This arm joins the right knee drive's output to the shank of a child's exoskeleton. Datum: knee axis at x = y = 0; x forward, y up the leg, z outward from the arm's inner face.

- Reducer output: 52 mm pilot, face at z = 9, eight M5 threads on a 40 mm circle, 16 degrees each side of the four diagonals. Its fixed 70 mm case begins at z = 12.
- Shank block: seats at z = 33.5 below y = -88, in a 2 mm deep recess that narrows from 56 mm wide to 50 and is closed at y = -120. M5 screws come from outside at x = ±15, y = -98 and -113.
- Stop: a fixed 10 mm pin, tip at z = 14.5, radius 45. Seen from the arm it stands at -90 degrees from x with the knee straight and at 20 with it fully bent. Two 12 by 8 mm rubber buffers must soften both ends.
- A cover on the thigh, at z = 30, lies over everything within 58 mm of the axis. Toward the shank block it reaches 70 mm with the knee straight and up to 78 with it bent.
- Calf shell: outer face at z = 7 below y = -90; its pad at z = 4 below y = -82.

Drive torque 80 N m. The foot's 875 N acts along y at z = -57. 60 a year.

The arm has to step outward from a thin flange to a seat 33.5 mm up, and stop the knee on the way. I mill it from 7075 from both faces.

The flange is 11.5 mm thick, and 9 in the output's pilot, with a 72.5 mm clearance for the reducer's case. Screw heads are sunk in the inner face. There the foot's load bends it by 875 × 0.063 = 55 N m; across the lowest screw holes, on about 1,000 mm³, that is 55 MPa.

The stop is a closed arc groove, 12 mm wide, with a 3 mm wall outside and 2.75 inside, where the clearance for the case cuts it. Its ends meet the pin exactly at -90 and 20 degrees. A longer step above holds the buffers, which give 2 mm first. The groove's top, at z = 29, leaves 1 mm under the cover, too little for a finger.

Below y = -88, clear of the cover, the arm rises to its seat. From y = -52 the inner face tapers at 12 degrees, which clears the calf shell's edge by 1 mm. A pocket with 6.5 mm corners, roofed by the shank block, lightens the thick part. Between the groove and the seat the arm stays solid, for 60 g more: a pocket there, down to y = -83, would run past the cover's edge. 13 mm of it would lie open with the knee straight and 8 with it bent, which can crush a child's finger. The gap between cover and shank block still closes from 18 mm to 10. I ask the cover's designer to fill it with soft foam, glued to the cover from z = 30 to 66 and reaching 88 mm from the axis; the arm's top, at z = 29, passes under it. On the shank block it would drag over the brake's hand lever, which stands out behind the cover, and could free the brake. The foam must be cut away round that lever and the knee's lead; there the gap stays open at deep bends, and needs a warning to keep fingers out, which I ask for on the cover too.

The part in build123d (millimetres):

```python
"""Knee arm right."""

import functools
import math
from collections import namedtuple
from build123d import *

KNEE_RANGE = (0, 110)
ARM_T, FLANGE_R, FLANGE_T, RING_ROOM = 14, 38, 11.5, 72.5
OUTPUT_D, OUTPUT_PCD, OUTPUT_PAIR = 52, 40, 16  # size 20 strain wave gear: output pilot and bolt circle
OUTPUT_Z = 9
PIN_D = 10
PIN_R = 45
TRACK_W, TRACK_WALL, TRACK_Z, TRACK_FLOOR = 12, 3, (9, 29), 13  # the closed groove that the stop pin runs in
BUFFER_Z = 21
BUFFER_SQUEEZE = 2
BLOCK_Y = -88
BLOCK_SEAT = 33.5
BLOCK_SCREWS = [(x, y) for x in (-15, 15) for y in (-98, -113)]
KNEE_ARM_END, KNEE_ARM_HALF, KNEE_TAPER, KNEE_TAPER_Y = -120, 25, 12, -52


def sin(angle):
    return math.sin(math.radians(angle))


def cos(angle):
    return math.cos(math.radians(angle))


def polar(radius, angle):
    return radius * cos(angle), radius * sin(angle)


OUTPUT_SCREWS = [polar(OUTPUT_PCD / 2, 45 + 90 * k + s * OUTPUT_PAIR) for k in range(4) for s in (-1, 1)]
UP = (0, 0, 1)
DOWN = (0, 0, -1)


def outline(*corners):
    """A closed sketch through (x, y) or (x, y, corner radius)."""
    with BuildSketch() as sketch:
        with BuildLine():
            Polyline(*[c[:2] for c in corners], close=True)
        make_face()
        for x, y, radius in (c for c in corners if len(c) == 3 and c[2]):
            fillet(sketch.vertices().sort_by_distance((x, y, 0))[0], radius)
    return sketch.sketch


def patch(xs, ys, radius=0):
    """A rectangle between two x and two y."""
    return outline(*[(x, y, radius) for x, y in ((min(xs), min(ys)), (max(xs), min(ys)), (max(xs), max(ys)), (min(xs), max(ys)))])


def discs(d, points=((0, 0),)):
    with BuildSketch() as sketch:
        with Locations(*points):
            Circle(d / 2)
    return sketch.sketch


def banded(*circles):
    """What a band encloses that runs anticlockwise round circles (x, y, radius)."""
    normals = []
    for a, b in zip(circles, circles[1:] + circles[:1]):
        run = Vector(b[0] - a[0], b[1] - a[1])
        normals.append(math.degrees(math.atan2(run.Y, run.X) - math.acos(max(-1, min(1, round((a[2] - b[2]) / run.length, 12))))))
    on = lambda circle, angle: Vector(circle[:2]) + Vector(polar(circle[2], angle))
    with BuildSketch() as sketch:
        with BuildLine():
            for k, circle in enumerate(circles):
                start, after = normals[k - 1], circles[(k + 1) % len(circles)]
                ThreePointArc(on(circle, start), on(circle, start + (normals[k] - start) % 360 / 2), on(circle, normals[k]))
                if (on(circle, normals[k]) - on(after, normals[k])).length > 0.001:
                    Line(on(circle, normals[k]), on(after, normals[k]))
        make_face()
    return sketch.sketch


def blended(radius, *sketches):
    """Sketches united, with the cutter's radius in every inside corner."""
    with BuildSketch() as sketch:
        add(list(sketches))
        offset(amount=radius)
        offset(amount=-radius)
    return sketch.sketch


def pad(sketch, span, plane=Plane.XY, mode=Mode.ADD):
    """Extrudes a sketch between two heights over a plane."""
    return extrude(plane.offset(min(span)) * sketch, amount=abs(span[1] - span[0]), dir=plane.z_dir, mode=mode)


def pocket(sketch, span, plane=Plane.XY):
    return pad(sketch, span, plane, Mode.SUBTRACT)


def turned(*profile):
    """A solid of revolution about Z from (radius, z)."""
    with BuildPart() as body:
        revolve(Plane.XZ * outline(*profile), Axis.Z)
    return body.part


Drilling = namedtuple("Drilling", "kind d at way depth through counter sink flat")
PITCH = {3: 0.5, 4: 0.7, 5: 0.8, 6: 1, 8: 1.25}
CLEAR = {3: 3.4, 4: 4.5, 5: 5.5, 6: 6.6, 8: 8.5}
LEAD_IN, DRILL_POINT = 0.5, 140


def holes(kind, d, depth, points, way=DOWN, through=False, counter=None, sink=None, flat=False):
    """kind: drill, tap, ream or bore. Reamed and bored holes get a lead-in. flat: its floor is square."""
    sink = d + 2 * LEAD_IN if kind in ("ream", "bore") else sink
    return [Drilling(kind, d, tuple(p), way, depth, through, counter, sink, flat or kind == "bore") for p in points]


def level(points, z):
    return [(x, y, z) for x, y in points]


def tap_drill(hole):
    """Diameter and depth of the drill before a blind tap."""
    return round(hole.d - PITCH[hole.d] + 0.01, 1), hole.depth + 3 * PITCH[hole.d]


def drill(table):
    """Cuts a table of holes."""
    cutters = []
    for hole in table:
        r = hole.d / 2
        if hole.counter:
            profile = [(hole.counter[0] / 2, 0), (hole.counter[0] / 2, hole.counter[1]), (r, hole.counter[1])]
        else:
            profile = [(hole.sink / 2, 0), (r, hole.sink / 2 - r)] if hole.sink else [(r, 0)]
        profile.append((r, hole.depth))
        if hole.kind == "tap" and not hole.through:
            core, deep = tap_drill(hole)
            profile += [(core / 2, hole.depth), (core / 2, deep)]
        point = 0 if hole.through or hole.flat else profile[-1][0] / math.tan(math.radians(DRILL_POINT / 2))
        cutters.append(Plane(hole.at, z_dir=hole.way) * turned((0, 0), *profile, (0, profile[-1][1] + point)))
    add(cutters, mode=Mode.SUBTRACT)


def pierced(sketch, *openings):
    with BuildSketch() as flat:
        add(sketch)
        add(list(openings), mode=Mode.SUBTRACT)
    return flat.sketch


def arc_slot(radius, angles, width):
    with BuildSketch() as sketch:
        with BuildLine(mode=Mode.PRIVATE) as middle:
            CenterArc((0, 0), radius, angles[0], angles[1] - angles[0])
        SlotArc(middle.edge(), width)
    return sketch.sketch


def knee_arm_outline(more=0):
    return banded((0, 0, FLANGE_R + more), *[(s * (KNEE_ARM_HALF - 6), KNEE_ARM_END + 6, 6 + more) for s in (-1, 1)])


OUTPUT_HOLES = [
    *holes("bore", OUTPUT_D, FLANGE_T - OUTPUT_Z, [(0, 0, FLANGE_T)]),
    *holes("drill", CLEAR[5], OUTPUT_Z, level(OUTPUT_SCREWS, 0), UP, True, counter=(9.5, 5.5)),
]


def track_ends(stops, beyond):
    """stops: where the pin stands at the ends of the joint's range, in degrees from the arm's X. beyond: how much further, as a chord."""
    angle = 2 * math.degrees(math.asin(beyond / 2 / PIN_R))
    return stops[0] - angle, stops[1] + angle


def buffer_angles(stops):
    return track_ends(stops, (PIN_D + TRACK_W) / 2 - BUFFER_SQUEEZE)


def track(stops, wall=TRACK_WALL):
    return arc_slot(PIN_R, buffer_angles(stops), TRACK_W + 2 * wall)


def flanged(shape, stops, *raised):
    """An output arm. Its groove ends in metal just where the range does; the cover roofs it, so no finger gets between pin and buffer."""
    with BuildPart() as arm:
        pad(shape, (0, TRACK_Z[0]))
        pad(blended(6.5, shape, track(stops)), (TRACK_Z[0], ARM_T))
        pad(blended(6.5, track(stops), *raised) if raised else track(stops), (ARM_T, TRACK_Z[1]))
        pocket(discs(RING_ROOM), (FLANGE_T, TRACK_Z[1]))
        pocket(track(stops, 0), (BUFFER_Z, TRACK_Z[1]))
        pocket(arc_slot(PIN_R, track_ends(stops, (PIN_D - TRACK_W) / 2), TRACK_W), (TRACK_FLOOR, BUFFER_Z))
    return arm.part


KNEE_STOPS = [a - 90 for a in KNEE_RANGE]
KNEE_ARM_HOLES = OUTPUT_HOLES + holes("tap", 5, 12.5, level(BLOCK_SCREWS, BLOCK_SEAT))


@functools.cache
def make_knee_arm_right():
    """Steps out from the knee's flange to the shank block; one end of its groove stops the knee at straight."""
    shape = knee_arm_outline()
    with BuildPart() as arm:
        add(flanged(shape, KNEE_STOPS, pierced(shape, patch((-50, 50), (-PIN_R, 50)))))
        pad(pierced(shape, patch((-50, 50), (BLOCK_Y, 50))), (TRACK_Z[1], BLOCK_SEAT))
        # lightening, under the shank block only: nearer the knee, an open pocket could crush a finger against the cover
        pocket(patch((-9, 9), (KNEE_ARM_END + 5, BLOCK_Y - 3), 6.5), (18, BLOCK_SEAT))
        run = KNEE_TAPER_Y - KNEE_ARM_END
        pocket(outline((KNEE_TAPER_Y, 0), (KNEE_ARM_END, run * math.tan(math.radians(KNEE_TAPER))), (KNEE_ARM_END, 0)), (-50, 50), Plane.YZ)
        drill(KNEE_ARM_HOLES)
    return arm.part


result = make_knee_arm_right()
```
